An unmanned aircraft's fuselage needs a cross frame that holds the fuel tank and ties the wing's rear spar to the shell; 120 are needed a year. Measured from the centre line and the wing's root chord, the shell here is 128 mm in half width at the top of its side and reaches 173 mm down, with a 1.5 mm wall. The tank must lift out upward: its floor is at -148 mm, its half width grows from 68 mm there to 86 mm at -26 mm, and its corners have a 20 mm radius. The spar lies against the frame's front face with M6 bolts at ±103 mm, -32 mm, each to be sized for 1.8 kN, the highest load on any of the wing's bolts in a hard landing. Four 12 x 6 mm strips run along the shell's sides at -56 and -110 mm, and spilt fuel must pass along the belly.

The tank has to come out from above, so the frame is a U that cradles it with 0.3 mm of play, and the wing spar closes the top. It is 6 mm plywood cut by laser: the edge then follows the shell for bonding, and no tool is needed.

The bolts set the height of the arms. With 24 mm of wood above each centre, 1.8 kN shears two planes of 20.7 x 6 mm, or 7.2 MPa, against about 9.5 for plywood. Notches in the outer edge take the four strips flush with the shell. Under the tank about 23 mm of web remains, and 19 mm over the half-round drain notch of 5 mm radius at the belly.

The model, in CadQuery:

```python
"""Rear frame."""

import math
import cadquery as cq

BOND = 0.15  # glue line between a skin and what lies under it
SLOT = 0.1
CLEAR = {2: 2.4, 2.5: 2.9, 3: 3.4, 4: 4.5, 5: 5.5, 6: 6.6}  # ISO 273 holes
CENTRE_SPAR = 4
REAR_SPAR_X = 813
WING_BOLT_Y, WING_BOLT_Z = 103, -32
WING_BOLT_EDGE = 24  # from the wing bolts up to the frames' edges
POD_ROWS = ((0, 5, 2, -126, -118, -117), (24, 30, 15, -136, -113, -102), (60, 55, 31, -148, -105, -72), (114, 84, 51, -161, -94, -34),
            (200, 112, 73, -175, -76, 2), (316, 129, 90, -186, -52, 28), (450, 137, 99, -186, -24, 44), (545, 137, 101, -186, -2, 50),
            (620, 136, 101, -186, 3, 50), (750, 133, 101, -180, 3, 50), (870, 123, 95, -168, 3, 50), (930, 115, 89, -159, 3, 47),
            (990, 106, 83, -150, 3, 43), (1050, 97, 77, -141, 3, 37), (1100, 89, 71, -132, 3, 31))
TUB_WALL = 1.5
MAIN_FRAME = 6
LONGERON, LONGERONS_Z = (12, 6), (-56, -110)  # section and heights of the strips that tie the firewall to the wing's frames
TANK_Z = (-148, -26)
TANK_HALF = (68, 86)
TANK_ROUND = 20
DRAIN = 5


def along(rows, x):
    """The sizes of a table at x, on curves that pass through its rows and never overshoot them."""
    rates = [[(v - u) / (b[0] - a[0]) for u, v in zip(a, b)] for a, b in zip(rows, rows[1:])]
    slopes = [rates[0], *([2 * p * q / (p + q) if p * q > 0 else 0 for p, q in zip(a, b)] for a, b in zip(rates, rates[1:])), rates[-1]]
    k = max(i for i, row in enumerate(rows[:-1]) if row[0] <= x)
    h = rows[k + 1][0] - rows[k][0]
    t = (x - rows[k][0]) / h
    return [(1 + 2 * t) * (1 - t) ** 2 * a + t * (1 - t) ** 2 * h * p + t * t * (3 - 2 * t) * b + t * t * (t - 1) * h * q
            for a, b, p, q in zip(rows[k], rows[k + 1], slopes[k], slopes[k + 1])][1:]


def inset(outline, x, wall):
    """The corner points of a shell's section at x, one wall further in. They run from rim to rim, anticlockwise about +x."""
    points, ahead = ([cq.Vector(*p) for p in outline(at)] for at in (x, x + 0.5))
    axis = cq.Vector(0, 0, 1)
    normals = [axis.cross(b - a).normalized() for a, b in zip(points, points[1:])]
    moved = []
    for point, then, m, n in zip(points, ahead, normals[:1] + normals, normals + normals[-1:]):
        way = (m + n).normalized()
        moved.append(point + way * (wall * math.hypot(1, 2 * (then - point).dot(way)) / way.dot(m) ** 0.4))
    rim = axis.cross(points[-1] - points[0])
    for end, beside in ((0, 1), (-1, -2)):
        way = points[beside] - points[end]
        moved[end] = moved[end] - way * ((moved[end] - points[0]).dot(rim) / way.dot(rim))
    return moved


def section(points):
    """A closed section that rounds off these corner points."""
    knots = [points[0], *((a + b) * 0.5 for a, b in zip(points[1:-2], points[2:-1])), points[-1]]
    edges = [cq.Edge.makeBezier([a, corner, b]) for a, corner, b in zip(knots, points[1:-1], knots[1:])]
    return cq.Wire.assembleEdges(edges + [cq.Edge.makeLine(points[-1], points[0])])


def tub_outline(x):
    half, bilge, belly, top, _ = along(POD_ROWS, x)
    depth = top - belly
    side = [(half, top), (bilge + 0.45 * (half - bilge), belly + 0.3 * depth), (bilge, belly + 0.02 * depth), (0.62 * bilge, belly), (0.3 * bilge, belly)]
    return [(-y, z) for y, z in side] + side[::-1]


REAR_FRAME_X = REAR_SPAR_X + CENTRE_SPAR


def longeron_edge(k, body):
    """How far out a longeron meets the tub."""
    z = LONGERONS_Z[k] - LONGERON[1] / 2
    line = cq.Edge.makeLine(cq.Vector(MAIN_FRAME / 2, 0, z), cq.Vector(MAIN_FRAME / 2, 200, z))
    return max(v.Y for v in line.intersect(body.val()).Vertices())


def tank_room(play):
    """The cradle for the tank, open above."""
    lean = (TANK_HALF[1] - TANK_HALF[0]) / (TANK_Z[1] - TANK_Z[0])
    top = 20
    side = [(TANK_HALF[0] + play, TANK_Z[0] - play), (TANK_HALF[0] + play + lean * (top - TANK_Z[0]), top)]
    return (
        cq.Workplane("YZ")
        .polyline(side + [(-y, z) for y, z in side[::-1]])
        .close()
        .extrude(MAIN_FRAME)
        .edges("|X")
        .edges("<Z")
        .fillet(TANK_ROUND)
    )


x = REAR_FRAME_X

# the fuselage's inside at the frame's aft face, less the glue line
inside = cq.Sketch().face(section(inset(tub_outline, x + MAIN_FRAME, TUB_WALL + BOND))).clean()
frame = cq.Workplane("YZ").placeSketch(inside).extrude(MAIN_FRAME)

notches = [(way * (longeron_edge(k, frame) - SLOT), z) for k, z in enumerate(LONGERONS_Z) for way in (-1, 1)]

result = (
    frame
    .pushPoints([(0, WING_BOLT_Z + WING_BOLT_EDGE + 100)])
    .rect(400, 200)
    .cutThruAll()
    .cut(tank_room(0.3))
    .pushPoints(notches)
    .rect(2 * LONGERON[0], LONGERON[1] + 2 * SLOT)
    .cutThruAll()
    .pushPoints([(0, along(POD_ROWS, x)[2] + TUB_WALL)])  # lets what is spilt run to the drain
    .circle(DRAIN)
    .cutThruAll()
    .pushPoints([(-WING_BOLT_Y, WING_BOLT_Z), (WING_BOLT_Y, WING_BOLT_Z)])
    .circle(CLEAR[6] / 2)
    .cutThruAll()
)
```
